A chemical pump of 27 kg stands on two feet, one at each end, bolted to the deck of a bench with M8 bolts. Design the foot; 1,200 are needed yearly.

Datum: the deck, below the pump's axis, at the flat end of the pump; x points away from the pump.

- The pump's axis must lie 124 mm above the deck.
- Two M10 tie rods, 35 mm up and 178 mm apart, clamp the foot to the pump with up to 8.3 kN each. Allow 4 mm of rod for the foot.
- Caps Ø34 cover the rods' ends.
- A leak probe with a Ø14 collar sticks out 15 mm, 26 mm up in the middle; it is changed with the foot in place.
- Keep within x 70 mm.
- Acid fumes and splashes.

One laser-cut blank with a single bend makes the whole foot. Stainless sheet of 4 mm uses just the length that the rods allow, and a powder coat helps against splashes.

The upright is 230 mm wide and 54 mm high, with 11 mm holes for the rods. The middle one of its three 24 mm windows lets the probe's collar through, with 1 mm to spare below.

The sole reaches 42 mm out. Its two 9 mm holes lie at x 27 mm, clear of the bend, and 116 mm apart. That puts each bolt 31 mm sideways from a rod, so its head misses the cap.

Half the pump's weight, 134 N on a lever of 27 mm, bends the upright where windows and rod holes leave about 140 mm of width. The stress is about 10 MPa.

The part in OpenSCAD (millimetres):

```openscad
// Foot.

$fn = 96;

AXIS_H = 124;
TIE_SQUARE = 178;
TIE_HOLE = 11;
FOOT_W = 230;
FOOT_H = 54;
FOOT_L = 42;
FOOT_T = 4;
FOOT_WINDOW_D = 24;
FOOT_WINDOW_PITCH = 34;
FOOT_WINDOW_Z = 30;
BOLT_HOLE = 9;
BOLT_PITCH = 116;
BOLT_OUT = 27;

eps = 0.1;

// Block from [inset, inset] to [l, h], its lower left corner rounded about the bend's centre
module bend_block(inset, l, h) {
    hull() {
        translate([2 * FOOT_T, 2 * FOOT_T]) circle(r = 2 * FOOT_T - inset);
        polygon([[l, inset], [l, h], [inset, h]]);
    }
}

module angle() {
    difference() {
        bend_block(0, FOOT_L, FOOT_H);
        bend_block(FOOT_T, FOOT_L + eps, FOOT_H + eps);
    }
}

module foot() {
    difference() {
        rotate([90, 0, 0])
            linear_extrude(height = FOOT_W, center = true) angle();

        // Tie holes
        for (y = [-TIE_SQUARE / 2, TIE_SQUARE / 2])
            translate([-eps, y, AXIS_H - TIE_SQUARE / 2])
                rotate([0, 90, 0]) cylinder(d = TIE_HOLE, h = FOOT_T + 2 * eps);

        // Windows
        for (i = [-1 : 1])
            translate([-eps, i * FOOT_WINDOW_PITCH, FOOT_WINDOW_Z])
                rotate([0, 90, 0]) cylinder(d = FOOT_WINDOW_D, h = FOOT_T + 2 * eps);

        // Bolt holes
        for (y = [-BOLT_PITCH / 2, BOLT_PITCH / 2])
            translate([BOLT_OUT, y, -eps])
                cylinder(d = BOLT_HOLE, h = FOOT_T + 2 * eps);
    }
}

foot();
```
